This part holds a bare smartphone by its end on a turning disc. Lengths run from the disc along its axis, which is also the phone's middle line; heights are across it.
- Disc: 50 diameter, four M2.5 screws from behind, on 21.5 mm radius: two lie 8.4 toward the phone's back, 19.8 above and below the middle, and two 2.6 toward its screen, 21.3 above and below.
- Phone: starts at 12, after a 1 mm rubber pad; 145 to 175 long, up to 80 high, 9 thick. Rear cameras lie between 16 and 56, from 8 to 31 above the middle, and need a free view.
- A spring-loaded jaw grips the far end. Its slide, 3 x 45 mm, runs behind the phone and moves 34 mm. Two springs of 5.5 diameter lie 4.5 mm above and below the middle. The slide must lock with a hex key.
- A sensor, 42 x 35, sits on the back at 85, with M3 threads at 101, 13.5 above and below the middle.
- Everything stays within 50 mm of the axis: a fixed flange stands 52 mm from it, beside the first 12 mm.
- Load: 0.5 kg at the phone's middle. 20 a year.

A slide channel, spring tunnels and rails in one light piece would be awkward to mill, and 20 a year don't pay for a mould. Nylon powder printing makes them in one go.

The back plate is 9 mm thick. The slide's channel, 3.6 mm, leaves 3.0 mm of wall toward the phone and 2.4 behind. Spacers on the sensor's screws keep them from squeezing it. The plate is 111 mm long, and a 51 mm high tongue runs on to 157 to guide the slide.

At the disc an 11 mm wall takes four heat-set inserts, 5.7 long. With a 175 mm phone the payload's moment there is only 0.5 x 9.81 x 0.0995 = 0.49 N m.

Rails guard the phone's long edges, 81 mm apart, and a lip covers 2 mm of its near end. At 80 mm the rails would leave an 80 mm phone no play, and a print 0.3 mm under size wouldn't take it; at 81 mm such a print still leaves 0.7 mm. The plate is 82 mm high to carry them. A window from 11 to 58, and 4 to 35 above the middle, frees the cameras. A threaded insert in the lower edge takes an M3 screw that clamps the slide. A rib on the back places the sensor.

The model, in build123d:

```python
"""Holder. From the tilt disc to the left, about the phone's middle line."""

from math import cos, radians, sin
from build123d import *

DISC_SCREW_R, DISC_SCREW_ANGLES, INSERT_D, INSERT_M3_D, INSERT_L = 21.5, (-23, 7), 3.5, 4, 5.7
DISC_SCREWS = [(DISC_SCREW_R * sin(radians(a)), s * DISC_SCREW_R * cos(radians(a))) for a in DISC_SCREW_ANGLES for s in (1, -1)]
PHONE, PHONE_AT = (163, 9, 78), 12
HOLDER_T, HOLDER_L, HOLDER_R, TONGUE_L, TONGUE_H, HOLDER_EDGE = 9, 111, 5, 157, 51, 2
CLAWS, CLAW_T, CLAW_RAMP = ((0, 35), (84, 107)), (2.5, 2), 4  # from and to; thick above and below; their sloped ends
CAMERA_WINDOW = (11, 58, 4, 35)  # from, to, bottom, top
PAD_T = 1
LIP = 2
LIP_THICK = 2.3
JAW_SHUT = 18
LOCK_AT = 101
LOCK_INSERT = 9
LOCK_WAY = 5
SLIDE_T, SLIDE_H = 3, 45
SLIDE_PLAY, SPACER_D = 0.3, 5
SLIDE_Y = -9.3
SLIDE_FROM = 79
JAW_SPRING = dict(wire=0.5, outer=5.5, active_coils=33, free_length=81, fitted_length=39)  # the two give 7 N shut and 18 N open
JAW_SPRING_AT, JAW_SPRING_Z = 83, 4.5
SENSOR, SENSOR_AT = (42, 16.5, 35), 85
SENSOR_SCREWS = [(101, s * 13.5) for s in (1, -1)]
HOLDER_BACK = -PHONE[1] / 2 - HOLDER_T
CLEAR = {2: 2.2, 2.5: 2.9, 3: 3.4, 4: 4.5, 5: 5.5, 6: 6.6, 10: 11}
MIN, MID, MAX = Align.MIN, Align.CENTER, Align.MAX
DOWN = (0, 0, -1)
FRONT = (0, -1, 0)
BACK = (0, 1, 0)
RIGHT = (1, 0, 0)
SIDES = (1, -1)


def on(point, normal, x_dir=None):
    """A place on a face, with z out of it."""
    return Plane(origin=point, x_dir=x_dir, z_dir=normal).location


LOCK = on((-LOCK_AT, SLIDE_Y, -SLIDE_H / 2), DOWN)  # in the holder: the lock screw's tip


def countersunk(d, depth=None):
    CounterSinkHole(CLEAR[d] / 2, 1.12 * d, depth, 90)  # ISO 10642


def block(x, y, z, mode=Mode.ADD):
    """A box between pairs of coordinates."""
    with Locations((min(x), min(y), min(z))):
        Box(abs(x[1] - x[0]), abs(y[1] - y[0]), abs(z[1] - z[0]), align=MIN, mode=mode)


def about(size):
    return -size / 2, size / 2


def is_corner(sketch, vertex):
    """Whether the two edges of a sketch that meet here do so at an angle."""
    a, b = (e.tangent_at(end) for e in sketch.edges() for end in (0, 1) if (e @ end - Vector(vertex)).length < 1e-4)
    return abs(a.dot(b)) < 0.99


def leftward(a, b):
    return -a, -b


POCKET_Y, POCKET_H = PHONE[1] / 2 + 0.4, PHONE[2] + 3  # a phone 80 high keeps 1 of play between the rails
CHANNEL = (SLIDE_Y - SLIDE_T / 2 - SLIDE_PLAY, SLIDE_Y + SLIDE_T / 2 + SLIDE_PLAY)


def claw(a, b, side, thick):
    """A rail along the phone's upper (1) or lower (-1) edge, with a lead-in and sloped ends."""
    rim, z0, z1 = POCKET_Y + LIP_THICK, side * POCKET_H / 2, side * (POCKET_H / 2 + thick)
    with BuildPart() as part:
        with BuildSketch(Plane.YZ.offset(-b)):
            with BuildLine():
                Polyline((HOLDER_BACK + 2, z0), (rim - 1.5, z0), (rim, z0 + side * 0.8), (rim, z1), (HOLDER_BACK + 5, z1), close=True)
            make_face()
        extrude(amount=b - a, dir=RIGHT)
        with BuildSketch(Plane.XZ):
            for end, ramp in [(-b, CLAW_RAMP)] + [(-a, -CLAW_RAMP)] * (a > 0):
                with BuildLine():
                    Polyline((end, z0 + side * 1.2), (end + ramp, z1), (end, z1), close=True)
                make_face()
        extrude(amount=2 * HOLDER_T, both=True, mode=Mode.SUBTRACT)
    return part.part


back, seat, rim = HOLDER_BACK, -PHONE[1] / 2, POCKET_Y + LIP_THICK
top, wall = PHONE[2] / 2 + HOLDER_EDGE, PHONE_AT - PAD_T
with BuildPart() as part:
    with BuildSketch(Plane.XZ.offset(-seat)) as plate:
        Rectangle(HOLDER_L, 2 * top, align=(MAX, MID))
        Rectangle(TONGUE_L, TONGUE_H, align=(MAX, MID))
        fillet([v for v in plate.vertices() if abs(v.X + HOLDER_L) < 0.01 and abs(v.Y) < top - 1], 7)
        fillet([v for v in plate.vertices() if v.X < -1 and is_corner(plate.sketch_local, v)], 2)
        with Locations((-CAMERA_WINDOW[0], CAMERA_WINDOW[2])):
            RectangleRounded(CAMERA_WINDOW[1] - CAMERA_WINDOW[0], CAMERA_WINDOW[3] - CAMERA_WINDOW[2], 5, align=(MAX, MIN), mode=Mode.SUBTRACT)
    extrude(amount=HOLDER_T)
    fillet(part.edges().group_by(Axis.Y)[0], 1.2)
    block(leftward(0, wall), (seat, rim), about(POCKET_H))
    block(leftward(0, PHONE_AT + LIP), (POCKET_Y, rim), about(TONGUE_H))
    add([*(claw(a, b, 1, CLAW_T[0]) for a, b in CLAWS), claw(0, CLAWS[1][1], -1, CLAW_T[1])])
    with BuildSketch(Plane.XZ):  # the two corners at the disc
        with Locations((0, (CLAW_T[0] - CLAW_T[1]) / 2)):
            RectangleRounded(2 * TONGUE_L, POCKET_H + sum(CLAW_T), HOLDER_R, align=(MAX, MID))
    extrude(amount=2 * HOLDER_T, both=True, mode=Mode.INTERSECT)
    with BuildSketch(Plane.XZ.offset(-back)):  # the rib that places the sensor
        with Locations((-SENSOR_AT - SENSOR[0] / 2 - 0.3, 0)):
            RectangleRounded(8, SENSOR[2], 3, align=(MAX, MID))
    extrude(amount=4)
    block(leftward(SLIDE_FROM - JAW_SHUT, TONGUE_L), CHANNEL, about(SLIDE_H + 2 * SLIDE_PLAY), Mode.SUBTRACT)
    room = JAW_SPRING["outer"] / 2 + 0.2
    for s in SIDES:  # each spring goes in under the sensor, and on into a tunnel
        start, across = JAW_SPRING_AT - JAW_SHUT, (s * JAW_SPRING_Z - room, s * JAW_SPRING_Z + room)
        block(leftward(start, start + JAW_SPRING["fitted_length"] + 1), (back, SLIDE_Y), across, Mode.SUBTRACT)
        block(leftward(start, JAW_SPRING_AT + JAW_SPRING["fitted_length"]), (SLIDE_Y - room, SLIDE_Y + room), across, Mode.SUBTRACT)
    with Locations([on((-x, seat, z), BACK) for x, z in SENSOR_SCREWS]):
        countersunk(3, HOLDER_T)
    with Locations([on((-x, back, z), FRONT) for x, z in SENSOR_SCREWS]):  # spacers keep those screws from squeezing the channel
        Hole((SPACER_D + SLIDE_PLAY) / 2, CHANNEL[1] - back)
    with Locations([on((0, y, z), RIGHT) for y, z in DISC_SCREWS]):
        Hole(INSERT_D / 2, INSERT_L + 1.8)  # heat-set inserts
    for d, start in ((CLEAR[3], 0), (INSERT_M3_D, LOCK_INSERT - INSERT_L - 1), (LOCK_WAY, LOCK_INSERT)):  # for the lock screw, its insert and the key
        with Locations(LOCK * Pos(0, 0, start)):
            Cylinder(d / 2, POCKET_H / 2, align=(MID, MID, MIN), mode=Mode.SUBTRACT)

result = part.part
```
